Inside the cup of a strain-wave gear, something has to take the screws that hold the cup to the joint's output hub. Measured from the cup's outer face, its boss is 11.6 mm thick and 92 mm across with a 46 mm bore; the hub's web, 14 mm thick with the same bore, lies against the other side. Eight M12 x 40 screws come through the web on a 70 mm circle, and four 8 mm dowels on an 80 mm circle carry the torque of up to 3.0 kN m from cup to web. The motor's shaft ends 32 mm inside the face. A tube of 28.6 mm outside and 25.3 mm inside diameter starts at the cup's face, turns with the cup and leads a cable through, which enters from the hub's side and twists. The space is dry. Three joints a year need one.

Nobody can hold eight nuts inside a cup once the gear is meshed, so one threaded ring serves for all of them. It is 16 mm thick and ends 27.6 mm inside the cup's face, clear of the motor's shaft. The screws find 40 - 14 - 11.6 = 14.4 mm of thread, and 7075-T6 is chosen for the strength of those threads.

A long spigot runs back through the cup's bore and the web's, and so centres one on the other. It is turned to 45.99 mm, with 0.005 mm of play a side.

The dowels are pressed 10 mm into the ring, so they arrive with it and can't drop into the gear. They stand between the screws, with 5 mm of metal between the holes.

The tube is glued into a socket that stops at the cup's face. From there a 25.3 mm bore carries on in line with it, and its mouth is rounded to 3 mm so that the twisting cable doesn't chafe.

The part in CadQuery (millimetres):

```python
"""Heavy output collar."""

import math
import cadquery as cq

GEAR_FIT = 0.005  # a side, at a gear's short pilots, each fine-turned to its mate
EDGE = 0.5  # lead-in on turned edges, and the break on cut edges that a hand meets
DRILL_POINT = 118
DOWEL_TIGHT = -0.03
CUP_BOLTS = 8
CUP_BOLT = 12
COLLAR_T = 16
WEB_T = 14
CUP_DOWELS = 4
CUP_DOWEL = 8
CUP_DOWEL_IN = 6
CUP_DOWEL_SET = 10
WIRE_TUBE_D = 28.575
WIRE_TUBE_WALL = 1.65
GLUE_GAP = 0.025  # a side

# The heavy drive's cup
boss_r = 46
boss_t = 11.6
bore_r = 23
cup_bolt_r = 35

TUBE_R = WIRE_TUBE_D / 2
TUBE_BORE_R = WIRE_TUBE_D / 2 - WIRE_TUBE_WALL
MOUTH_R = 3
PILOT_LEAD = 1

# From the cup's face. The collar lies inside the cup as the nut of its screws, and its pilot centres the cup on the hub. The trunk enters by a rounded mouth.
pilot, socket, top = bore_r - GEAR_FIT, TUBE_R + 2 * GLUE_GAP, boss_t + COLLAR_T
piece = (
    cq.Workplane("XZ")
    .moveTo(TUBE_BORE_R, -EDGE)
    .lineTo(TUBE_BORE_R, -WEB_T + MOUTH_R)
    .tangentArcPoint((TUBE_BORE_R + MOUTH_R, -WEB_T), relative=False)
    .lineTo(pilot - PILOT_LEAD, -WEB_T)
    .lineTo(pilot, -WEB_T + PILOT_LEAD)
    .lineTo(pilot, boss_t)
    .lineTo(boss_r - EDGE, boss_t)
    .lineTo(boss_r, boss_t + EDGE)
    .lineTo(boss_r, top - EDGE)
    .lineTo(boss_r - EDGE, top)
    .lineTo(socket + EDGE, top)
    .lineTo(socket, top - EDGE)
    .lineTo(socket, 0)
    .lineTo(TUBE_BORE_R + EDGE, 0)
    .close()
    .revolve(360, (0, 0, 0), (0, 1, 0))
)

# Tapped holes for the cup's screws, right through the collar
cup_bolts = (
    cq.Workplane("XY", origin=(0, 0, boss_t))
    .polarArray(cup_bolt_r, 0, 360, CUP_BOLTS)
    .circle(CUP_BOLT / 2)
    .extrude(COLLAR_T)
)

# Reamed dowel holes, each with the end of its drilled pilot
dowel_r = (CUP_DOWEL + DOWEL_TIGHT) / 2
drill_r = math.floor(10 * 2 * dowel_r - 1) / 10 / 2
deep = CUP_DOWEL_SET + 0.7
dowel_room = (
    cq.Workplane("XZ")
    .polyline([
        (0, 0),
        (dowel_r, 0),
        (dowel_r, CUP_DOWEL_SET),
        (drill_r, CUP_DOWEL_SET),
        (drill_r, deep),
        (0, deep + drill_r / math.tan(math.radians(DRILL_POINT / 2))),
    ])
    .close()
    .revolve(360, (0, 0, 0), (0, 1, 0))
    .val()
)
cup_dowels = (
    cq.Workplane("XY", origin=(0, 0, boss_t))
    .polarArray(boss_r - CUP_DOWEL_IN, 180 / CUP_BOLTS, 360, CUP_DOWELS)
    .eachpoint(lambda at: dowel_room.moved(at), True)
)

result = piece.cut(cup_bolts).cut(cup_dowels)
```
